A robot's cleaning head rests on two small rollers between its brush and its mop. This part carries them and leads the head over tile edges. Origin: the rollers' axis line, at the frame's seat; back and up are positive.
- Frame: flat seat at 0, the foot of a 2.7 mm wall over the rollers' axis, open to brush and mop on either side of it; between end plates 98 mm either side. Pilot holes 1.8 mm, 7.5 deep, at ±30 and ±86.
- Rollers: 7.4 × 10 mm, on pins 2.5 × 16, at ±57, axis 6.3 below the seat. Ribs on the frame stop the pins from rising.
- Floor: 10 mm below the seat.
- Brush: radius 24 about (−27, 14.5). Mop: radius 16 about (20, 7). Touch neither.
- A rubber lip, 193 × 8 × 1 mm, is stuck on the front, 0.5 mm above the floor.
- Steps of 3 mm, met from either direction; knocks up to 60 N.
- Wet grit. 30,000 a year.

The two rollers leave a narrow space, so the bar is 12.6 mm wide: 7.2 mm ahead of the axis and 5.4 mm behind. At the seat that clears the brush by 0.5 mm. A square rear edge would clear the mop by only 0.2 mm: 2.2 mm screws in 2.5 mm holes let the bar shift by 0.15 mm, and no mop is true to the 0.05 mm left. So the rear top edge has a chamfer, 0.8 mm high and 0.4 mm wide, which opens the gap to 0.55 mm, or 0.4 mm with the bar shifted.

The underside is 0.8 mm above the floor, so only the rollers touch. A ramp of 30° rises ahead of them, to 3.6 mm at the front. Behind, there is less length, and 30° would end at 2.6 mm, 0.4 mm short of a 3 mm step met in reverse. So the rear ramp rises at 45°, and ends at 3.8 mm.

Pockets for rollers and pins open upward. Pins drop in with their rollers, and the frame's ribs shut them in, with no clip to lose.

PC-ABS is moulded with the sole in the cavity. Hollow bays between the pockets keep their own walls near 2 mm. Blocks about 4.8 mm thick remain beside the pins and can sink, and the walls behind the rollers are 1.3 mm, and 0.9 mm at the chamfered top, so the 195 mm bar relies on its screws and the frame to hold it straight. The bays are 9 mm wide and open upward on both sides of the frame's wall, so if left empty they would fill with wet grit. All seven are filled with closed-cell EPDM foam, 7 mm deep, glued in flush with the seat before the bar is screwed on. It is a strip extruded to the bays' section, ramps included, and cut to length. The four screws' heads lie deep in the sole, away from the floor.

The part in CadQuery (millimetres):

```python
"""Sole bar. x runs back and z up; the rollers' axis is at x = -126, the frame's seat at z = 35."""

import math
import cadquery as cq

SIDES = (1, -1)
DRAFT = 0.6
SMALL_CLEAR = 2.5
HEAD_DROP = 25  # level of the floor, on which the rollers stand
PLATE_Y = 98
SOLE_SCREWS, SOLE_TOP = [(-126, s * y) for y in (30, 86) for s in SIDES], 35
SOLE_ROLLER, SOLE_ROLLER_D = (-126, 57), 7.4


def lean(height, degrees=DRAFT):
    return height * math.tan(math.radians(degrees))


def level(z):
    return cq.Workplane("XY", origin=(0, 0, z))


def rounded(centres, width, height, r):
    return cq.Sketch().push(centres).rect(width, height).reset().vertices().fillet(r)


SOLE_ROLLERS = [(SOLE_ROLLER[0], s * SOLE_ROLLER[1]) for s in SIDES]
SOLE_ROLLER_Z = HEAD_DROP + SOLE_ROLLER_D / 2
SOLE, SOLE_FOOT, SOLE_RAMPS = (-133.2, -120.6, PLATE_Y - 0.3), HEAD_DROP + 0.8, (30, 45)  # ramps ahead and behind
MOP_CHAMFER = (0.4, 0.8)  # width and height, on the rear top edge


def sole_section(inset=0):
    """Ramps ahead of the rollers and behind them lead the head up a step, and a chamfer clears the mop."""
    x, foot = SOLE_ROLLER[0], SOLE_FOOT + inset
    width, height = MOP_CHAMFER
    front, rear = x - 12, SOLE[1] + width  # both lie outside the bar
    heel = x + 2.3 - 0.4 * inset  # keeps the wall over the steep ramp as thick as the floor
    return [(x - 2.3, foot), (heel, foot), (rear, foot + lean(rear - heel, SOLE_RAMPS[1])), (rear, SOLE_TOP - 2 * height),
            (SOLE[1] - width, SOLE_TOP), (front, SOLE_TOP), (front, foot + lean(12 - 2.3, SOLE_RAMPS[0]))]


depth = SOLE_TOP - SOLE_FOOT
middle = (SOLE[0] + SOLE[1]) / 2
length = SOLE[1] - SOLE[0]

bar = (
    level(SOLE_TOP)
    .center(middle, 0)
    .rect(length, 2 * SOLE[2])
    .extrude(-depth, taper=DRAFT)
    .intersect(cq.Workplane("XZ").polyline(sole_section()).close().extrude(100, both=True))
)

# closed-cell foam, which isn't drawn, fills the bays flush with the seat
bays = [(-24.5, 24.5), (35.5, 46.5), (67.5, 80.5), (-46.5, -35.5), (-80.5, -67.5), (91.5, 96), (-96, -91.5)]
hollow = cq.Workplane("XZ").polyline(sole_section(2)).close().extrude(100, both=True)
for a, b in bays:
    room = (
        level(SOLE_TOP)
        .placeSketch(rounded([(middle, (a + b) / 2)], length - 2 * 1.8, b - a, 1))
        .extrude(-depth, taper=1)
        .intersect(hollow)
    )
    bar = bar.cut(room.edges().filter(lambda e: e.Center().z < SOLE_FOOT + 4.5).fillet(0.7))

bar = (
    bar
    .cut(level(SOLE_TOP).placeSketch(rounded(SOLE_ROLLERS, 2 * 4.1, 2 * 5.7, 0.6)).extrude(-depth, taper=1))
    .cut(
        level(SOLE_TOP)
        .pushPoints(SOLE_ROLLERS)
        .rect(2 * 1.36, 2 * 8.5)
        .extrude(SOLE_ROLLER_Z - 1.25 - SOLE_TOP, taper=1)
    )
    .cut(level(SOLE_FOOT).pushPoints(SOLE_SCREWS).circle(5.4 / 2).extrude(depth - 3, taper=DRAFT))
    .cut(level(SOLE_FOOT).pushPoints(SOLE_SCREWS).circle(SMALL_CLEAR / 2).extrude(depth))
)

result = bar
```
